The front half of the joint between a mower's plastic body and its shell must keep out hose water (IPX5). The body's flange is flat here but slopes down at 10.4 degrees towards the nose, 6 mm below the shell's outer surface. Measured level, forwards from the line where that surface starts to slope and then sideways from the middle, the flange's corners are at 490/80, 400/212, 295/316, 155/316 and 79/238 mm, alike on both sides. Its twelve screws stand square to the slope and pass through the shell's outer surface at 475/68, 409/180, 327/265, 227/302, 134/279 and 65/227 mm each side. Each has a spacer head 10 mm across that holds the faces 2 mm apart. A matching rear half meets this one at the starting line. Formed plastic is never quite flat, and the shell comes off for service. Yearly need is 500.

Two formed plastic faces will wave a little between screws, which stand up to 136 mm apart in this half, so the seal must be soft and follow them. Closed-cell foam does that without soaking up water. I take 3 mm sheet, which the spacer heads let down to 2 mm, a squeeze of one third.

It is cut flat on a steel-rule die as a single piece, so the only joints are at the two ends. Since the flange slopes, lengths along the mower are stretched by 1 / cos 10.4, or 1.7%.

The outer edge is drawn 1 mm inside the flange. The screws meet the flange 6 x sin 10.4 = 1.1 mm further back than they pass the shell's surface, and the seal goes with them, so the edge really lies 0.2 to 2.1 mm inside. The band is about 13 mm wide at its narrowest, between two screws, and leaves foam on both sides of every screw. Holes of 11 mm clear the 10 mm heads. Each end stops 0.6 mm short of the starting line, carried square down to the flange: at that depth the two flat planes already meet 6 x tan 5.2 = 0.55 mm before it, and full-length halves would ride up on each other. The ends then stand 2 x (0.6 - 0.55) = 0.1 mm apart at the flange and, as their faces lean apart, up to 0.5 mm under the shell. Hose water would get through bare joints, so I have both filled with soft silicone sealant across the whole 21 mm of the band. A gap of 0.1 mm is hard to fill from above, so this half's ends are coated before the rear half is laid against them. The sealant is wiped level with the foam and left to cure before the shell goes on, so that it is squeezed with the foam and the shell still comes off. A new seal needs its joints filled again.

CAD program (build123d, mm):

```python
"""Front seal, lying flat on z = 0: x = 0 is the starting line, carried square down to the flange, and the nose lies towards -x.
The lists below count x towards the tail from a point 90 mm behind that line, and run on into the rear half."""

from math import cos, radians, sin, tan
from build123d import *

SIDES = (-1, 1)  # left, right
KNEE_X = -90
SLOPE = 10.4
SHELL_SCREWS = [(-565, 68), (-499, 180), (-417, 265), (-317, 302), (-224, 279), (-155, 227), (7, 227), (155, 227), (224, 185), (224, 62)]
SEAL_T = 3
FLANGE_PLAN = [(-580, 80, 20), (-490, 212, 20), (-385, 316, 14), (-245, 316, 14), (-169, 238, 24), (235.5, 238, 24)]
SEAL_PLAN = [(-554, 62, 10), (-490, 173, 10), (-410, 256, 10), (-317, 290, 10), (-232, 269, 10), (-160, 216, 20), (214, 216, 26)]


def outline(corners, plane=Plane.XY):
    """A face with straight sides through corners (u, v) or (u, v, radius)."""
    points, runs = [Vector(*c[:2]) for c in corners], []
    for k, corner in enumerate(corners):
        p, r = points[k], corner[2] if len(corner) > 2 else 0
        a, b = (points[k - 1] - p).normalized(), (points[(k + 1) % len(points)] - p).normalized()
        half = radians(a.get_angle(b)) / 2
        runs.append([p + a * (r / tan(half)), p + (a + b).normalized() * (r / sin(half) - r), p + b * (r / tan(half))] if r else [p])
    edges = []
    for run, following in zip(runs, runs[1:] + runs[:1]):
        if len(run) == 3:
            edges.append(Edge.make_three_point_arc(*run))
        if (run[-1] - following[0]).length > 1e-6:
            edges.append(Edge.make_line(run[-1], following[0]))
    return plane * Face(Wire(edges))


def both(half):
    """The whole outline, anticlockwise, from its half on +y, listed from nose to tail."""
    return [(c[0], -c[1], *c[2:]) for c in half] + half[::-1]


def inset(corners, by):
    """An anticlockwise outline with its sides moved in."""
    points, moved = [Vector(*c[:2]) for c in corners], []
    for k, corner in enumerate(corners):
        a, b = (points[k] - points[k - 1]).normalized(), (points[(k + 1) % len(points)] - points[k]).normalized()
        p = points[k] + Vector(-a.Y - b.Y, a.X + b.X) * (by / (1 + a.dot(b)))
        r = corner[2] if len(corner) > 2 else 0
        moved.append((p.X, p.Y, r and max(r - by if a.cross(b).Z > 0 else r + by, 0.5)))
    return moved


def mirrored(spots):
    return [(x, side * y) for x, y in spots for side in SIDES]


front = True

stretch = 1 / cos(radians(SLOPE)) if front else 1
flat = lambda corners: [((c[0] - KNEE_X) * stretch, *c[1:]) for c in corners]
with BuildPart() as seal:
    with BuildSketch():
        add(outline(flat(inset(both(FLANGE_PLAN), 1))))
        add(outline(flat(both(SEAL_PLAN))), mode=Mode.SUBTRACT)
        with Locations(*flat(mirrored(SHELL_SCREWS))):
            Circle(5.5, mode=Mode.SUBTRACT)
        with Locations((-0.6 if front else 0.6, 0)):  # silicone sealant fills the gap that this leaves between the halves
            Rectangle(800, 800, align=(Align.MAX if front else Align.MIN, Align.CENTER), mode=Mode.INTERSECT)
    extrude(amount=SEAL_T)

result = seal.part
```
